Design the part that carries a drive wheel's shaft on a robotic mower and joins its gearmotor to the plastic body, in wet grass; 30,000 are needed a year. Measured outward along the axle from the machine's centre, the body has a flat face at 150 mm with a 58.1 mm bore, an O-ring 57.5 x 2.5 just inside it and holes for four 4.2 mm thread-forming screws at (±28, ±28), while the gearmotor's face lies at 134, with a 25.9 mm pilot 2 mm long and four M4 threads on a 44 mm circle, whose screws have bonded seals 7.2 mm across under their heads. The shaft places a 6000 bearing (26 outside) at 138 to 146, a 6001 (28 outside) at 166 to 174 and a 16 x 28 x 7 lip seal outboard of them; the wheel's hub begins at 186, and the ground pushes with 130 N upward at 198 and 31 N sideways, 105 below the axle.

The two loads bend the shaft with 130 x 28 + 31 x 105 = 6,900 N mm about the outboard bearing, so the bearings push on their seats with about 250 and 380 N. A plastic seat would creep under a pressed ring. Aluminium A380 doesn't, and die casting suits 30,000 a year.

A 58 mm spigot centres the part in the body and closes on the O-ring. A 68 mm square flange, 4 mm thick, takes the four screws. From the 3 mm floor at the gearmotor a tapered tube, 34 mm across at its root, reaches out to 182, 4 mm short of the hub. The space round it is hollow, which keeps the casting's walls thin, and four 3 mm ribs tie the tube to spigot and flange. The gearmotor's screws pass through the floor from this hollow, which gets wet, so the bonded seals under their heads must keep the water out of the body.

The seats are cast with stock and bored in one chucking, so they share an axis. The inboard bore also takes the gearmotor's pilot. A 1.2 mm shoulder backs each bearing, and each goes in from its own end.

The part in CadQuery (millimetres):

```python
"""Bearing housing."""

import math
import cadquery as cq


def around(r, count, start=0):
    """Spots on a circle."""
    return [(r * math.cos(a), r * math.sin(a)) for k in range(count) for a in [math.radians(start + 360 * k / count)]]


DRAFT = 1.0
WALL = 3.0
GEAR_FACE = 134
COLLAR_FACE = 150
SPIGOT_D = 58
HOUSING_END = 182
FLANGE_HALF = 34
DRIVE_SCREWS = [(a * 28, b * 28) for a in (1, -1) for b in (1, -1)]
GEAR_SCREWS = around(22, 4)
WHEEL_BEARINGS = (138, 166)
BEARING_W = 8
SEAT_R = [(d - 0.012) / 2 for d in (26, 28)]


def lean(height, draft=DRAFT):
    return abs(height) * math.tan(math.radians(draft))


def turned(profile):
    """The body of revolution of a profile (radius, height)."""
    return cq.Workplane("XZ").polyline(profile).close().revolve(360, (0, 0, 0), (0, 1, 0))


face, flange, (inner, outer), (small, large), r = GEAR_FACE, COLLAR_FACE, WHEEL_BEARINGS, SEAT_R, SPIGOT_D / 2
floor = face + WALL

# spigot and flange
body = turned([(0, face), (r - 0.8, face), (r - 0.15, face + 1), (r, flange), (0, flange)])
plate = cq.Sketch().rect(2 * FLANGE_HALF, 2 * FLANGE_HALF).vertices().fillet(6)
body = body.union(cq.Workplane("XY", origin=(0, 0, flange)).placeSketch(plate).extrude(4, taper=DRAFT))

# cavity, with the hub in its middle
cavity_r, cavity_top = r - 2.1, flange + 5
body = body.cut(turned([(0, floor), (cavity_r - lean(cavity_top - floor, 2.2), floor), (cavity_r, cavity_top), (0, cavity_top)]))
hub = turned([(0, floor), (17.2, floor), (17.2 - lean(HOUSING_END - floor), HOUSING_END), (0, HOUSING_END)])
body = body.union(hub.rotate((0, 0, 0), (0, 0, 1), 45))
body = body.edges(cq.selectors.BoxSelector((-r, -r, floor - 0.1), (r, r, floor + 0.1))).fillet(0.55)

# ribs
rib_height = 178 - (floor - 1)
rib_lean = lean(rib_height, 0.8)
rib = (
    cq.Workplane("XY", origin=(24, 0, floor - 1))
    .rect(18, 3)
    .workplane(offset=rib_height)
    .rect(18 - 2 * rib_lean, 3 - 2 * rib_lean)
    .loft(ruled=True)
)
envelope = turned([(0, face + 1), (r - 1.5, face + 1), (r - 1.5, flange + 1), (31.5, flange + 1), (31.5, flange + 6), (16, 177), (0, 177)])
for a in (45, 135, 225, 315):
    body = body.union(rib.rotate((0, 0, 0), (0, 0, 1), a).intersect(envelope))

# seats of the gearbox's pilot and the 6000 bearing, and of the 6001 bearing and a 16 x 28 x 7 lip seal
body = body.cut(turned([
    (0, face), (small + 0.5, face), (small, face + 0.5), (small, inner + BEARING_W), (small - 1.2, inner + BEARING_W), (large - 1.2, outer), (large, outer),
    (large, HOUSING_END - 0.5), (large + 0.5, HOUSING_END), (0, HOUSING_END),
]))

# screw holes
body = body.cut(cq.Workplane("XY", origin=(0, 0, face - 1)).pushPoints(GEAR_SCREWS).circle(4.5 / 2).extrude(WALL + 2))
body = body.cut(cq.Workplane("XY", origin=(0, 0, flange - 1)).pushPoints(DRIVE_SCREWS).circle(4.6 / 2).extrude(6, taper=-0.6))

result = body
```
